A robot's drive wheel and front caster share a rocker, and this is its body. One design serves left and right; 6,000 a year. Datum: pivot axis; distances rearward and up or down.

- Pivot: 12 mm screw in two flanged bushes, 14 outside, flanges 1 thick, between cheeks 32.6 apart.
- Hub motor axle at 109, 40.5 down: 16 round with level flats 12 apart. It is pressed up by a clamp plate with M6 screws 16 either side. Torque to 15 N m.
- Caster arm, a flat plate, with its top face 15 down and M6 screws at 25 and 63. Its wheel pushes up with at most 330 N, 34 to 78 ahead of the pivot as it swivels.
- Spring, 30 across, presses from above at 109, on a face 14 up.
- Rubber stops, 20 across, must be met at 8 degrees of swing: one at 139, 35 up; one at 145, 68 down.

Strength hardly matters here. The caster's 330 N × 78 mm is 26 N m at worst, under 10 MPa in the nose. Threads, bore and axle seat set the size, so I cut the carrier from 30 × 60 aluminium bar, 172 long. A casting would still need all the same machining.

The bar's top serves as it is for spring and stop. A step under the nose makes the arm's seat and leaves 29 of height, with 7 or more of metal round the 14 mm bush bore. The tail ends 158 behind the pivot, where it meets both stops at 8 degrees.

The axle lies in a slot from below, 16.2 wide and 11.5 deep. The flats are 12 apart, so the axle stands 0.5 proud and the clamp plate squeezes it. To hold 15 N m on flats 10.6 wide takes about 2.8 kN; two M6 screws at 7 N m give around 11 kN.

All four M6 threads are 16 deep, over two and a half diameters, and are cut from below with slot and step. Only the bore needs the side.

The part in FreeCAD (millimetres):

```python
"""Wheel carrier. The rocker's body: the pivot in its nose, over the caster arm, and the axle under its tail, below the spring.

The origin is on the floor under the axle, midway across the bar; +y points rearward and +z up. The pivot axis is at y = -109, z = 123.
"""

import FreeCAD as App
import Part
from FreeCAD import Vector

SIDES = (-1, 1)
CLAMP_THREAD = 16
CLAMP_HOLE = 20
WHEEL_D = 165
AXLE_Z, AXLE_D, AXLE_FLATS = WHEEL_D / 2, 16, 12
PIVOT_Y = -109
PIVOT_Z = 123
CARRIER_T, CARRIER_H, CARRIER_YS = 30, 60, (PIVOT_Y - 14, -28, 49)  # nose, step, tail
AXLE_SLOT = AXLE_FLATS - 0.5
CLAMP_Y = 16
BUSH_D = 14
CARRIER_Z = AXLE_Z + AXLE_FLATS / 2 - AXLE_SLOT
CARRIER_TOP = CARRIER_Z + CARRIER_H
CASTER_H = 100
ARM_T = 8
ARM_SCREW_YS = (-84, -46)
ARM_TOP = CASTER_H + ARM_T


def pair(u, *vs):
    return [(s * u, v) for s in SIDES for v in vs]


nose, step, tail = CARRIER_YS
half, r = CARRIER_T / 2, BUSH_D / 2

corners = [(nose, ARM_TOP), (step, ARM_TOP), (step, CARRIER_Z), (tail, CARRIER_Z), (tail, CARRIER_TOP), (nose, CARRIER_TOP)]
points = [Vector(-half, y, z) for y, z in corners]
carrier = Part.Face(Part.makePolygon(points + points[:1])).extrude(Vector(CARRIER_T, 0, 0))

slot_w = AXLE_D + 0.2
slot = Part.makeBox(CARRIER_T, slot_w, AXLE_SLOT, Vector(-half, -slot_w / 2, CARRIER_Z))  # 0.5 shallower than the axle's flats, so that the clamp squeezes
carrier = carrier.cut(slot)

way = Vector(1, 0, 0)
pivot = Part.makeCylinder(r, CARRIER_T - 1, Vector(0.5 - half, PIVOT_Y, PIVOT_Z), way).multiFuse([
    Part.makeCone(r + 0.5, r, 0.5, Vector(-half, PIVOT_Y, PIVOT_Z), way),
    Part.makeCone(r, r + 0.5, 0.5, Vector(half - 0.5, PIVOT_Y, PIVOT_Z), way),
])
carrier = carrier.cut(pivot)

for y, z in pair(CLAMP_Y, CARRIER_Z) + [(y, ARM_TOP) for y in ARM_SCREW_YS]:
    hole = Part.makeCylinder(3, CLAMP_THREAD, Vector(0, y, z)).multiFuse([
        Part.makeCylinder(2.5, CLAMP_HOLE - CLAMP_THREAD, Vector(0, y, z + CLAMP_THREAD)),
        Part.makeCone(2.5, 0, 1.5, Vector(0, y, z + CLAMP_HOLE)),
    ])
    carrier = carrier.cut(hole)

result = carrier.removeSplitter()
Part.show(result)
```
